Form the back and sides of an earthed indoor wall enclosure for a surge protector, 20,000 a year, under 0.9 kg. It is 175 mm wide and 82.5 mm deep; end caps 1.21 mm thick, with 1.2 mm inner radii, close it at z 0 and 241 and reach 16 mm over sides and back, and hinge leaves take the front 33 mm of the left side. With x from the middle and z up, the back takes a bracket at (0, 205.5), 5 mm wall screws at (±68, 34) and (±45, 206), an M5 earth stud at (15, 38), a 7.1 mm standoff at (-42, 42) and M4 studs at x -22.7 and 43.3, z 70.6 and 186.1, which share a 50 N pull; each side needs spare conduit entries 50 mm behind the front, 28.2 mm at z 45 and 22.2 mm at z 200.

The metal parts fixed to this one must share one earth, so I make it of steel: a single blank with two bends and no seam between back and sides. At 20,000 a year a die can pierce the holes and form the feet and knockouts before the brake folds the sides.

The sheet is 1.21 mm. The blank weighs 336 × 236 × 1.21 mm × 7.85 g/cm³ = 0.75 kg; in 2 mm it would weigh 1.25 kg and break the limit.

Top and bottom edges stop 2.4 mm inside the enclosure's height. There they clear the caps' inner radii and leave 13.6 mm of lap for spot welds.

The caps' flanges stand 1.21 mm behind the back. The four screw seats are therefore embossed 3 mm, which keeps the flanges 1.8 mm off the wall. Their 6 mm holes give the screws 1 mm of play.

Each knockout is pushed out 0.95 mm, most of the sheet's thickness, so that the fitter can strike it free. Powder coat covers the steel, with the earth point masked.

The part in CadQuery (millimetres):

```python
"""Box."""

import cadquery as cq

T, R = 1.21, 1.2  # 18 gauge steel, inner bend radius
BEND = T + R
W, H = 175, 241
DEPTH = 82.5
M4 = 4
HALF_IN, THREE_QUARTER_IN = 22.2, 28.2  # conduit holes, trade sizes 1/2 and 3/4 (UL 50)
CONDUIT_Y = 50
KNOCKOUTS = [(45, THREE_QUARTER_IN), (200, HALF_IN)]  # z, diameter
KNOCKOUT_H = 0.95  # the slug cracks free and hangs on one tie; drawn without the crack
FEET = [(s * x, z) for s in (-1, 1) for x, z in ((68, 34), (45, 206))]  # embossed seats for 5 mm wall screws
FOOT_D, FOOT_H, FOOT_HOLE = 12, 3, 6
EARTH, EARTH_D = (15, 38), 5  # M5 stud for two ring terminals
CLAMP = (-42, 42)
STANDOFF_D = 7.1
MID_X = 19.3
MID_Z = 133.6
BASE_Z = (-57, 46.5)
BASE_HOLES = [(x, z) for x in (-42, 24) for z in (BASE_Z[0] - 6, BASE_Z[1] + 6)]
SIDES = (-1, 1)

STUD_HOLES = [(MID_X + x, MID_Z + z) for x, z in BASE_HOLES]

back = DEPTH - T
length = H - 2 * BEND

inside = (
    cq.Workplane("XY", origin=(0, 0, BEND))
    .box(W - 2 * T, back, length, centered=(True, False, False))
    .edges("|Z and >Y")
    .fillet(R)
)
box = (
    cq.Workplane("XY", origin=(0, 0, BEND))
    .box(W, DEPTH, length, centered=(True, False, False))
    .edges("|Z and >Y")
    .fillet(BEND)
    .cut(inside)
)

cone = cq.Solid.makeCone(FOOT_D / 2, FOOT_D / 2 + FOOT_H, FOOT_H)
feet = (
    cq.Workplane("XZ", origin=(0, DEPTH + FOOT_H, 0))
    .pushPoints(FEET)
    .eachpoint(lambda loc: cone.moved(loc), useLocalCoordinates=True)
)
box = box.union(feet).cut(feet.translate((0, -T, 0)))

box = (
    box.copyWorkplane(cq.Workplane("XZ"))
    .pushPoints(FEET)
    .hole(FOOT_HOLE)
    .pushPoints(STUD_HOLES)
    .hole(M4)
    .pushPoints([EARTH])
    .hole(EARTH_D)
    .pushPoints([CLAMP])
    .hole(STANDOFF_D)
)

for s in SIDES:
    for z, d in KNOCKOUTS:
        slug = (
            cq.Workplane("YZ", origin=(s * W / 2, CONDUIT_Y, z))
            .circle(d / 2)
            .extrude(s * KNOCKOUT_H)
        )
        box = box.union(slug).cut(slug.translate((-s * T, 0, 0)))

result = box
```
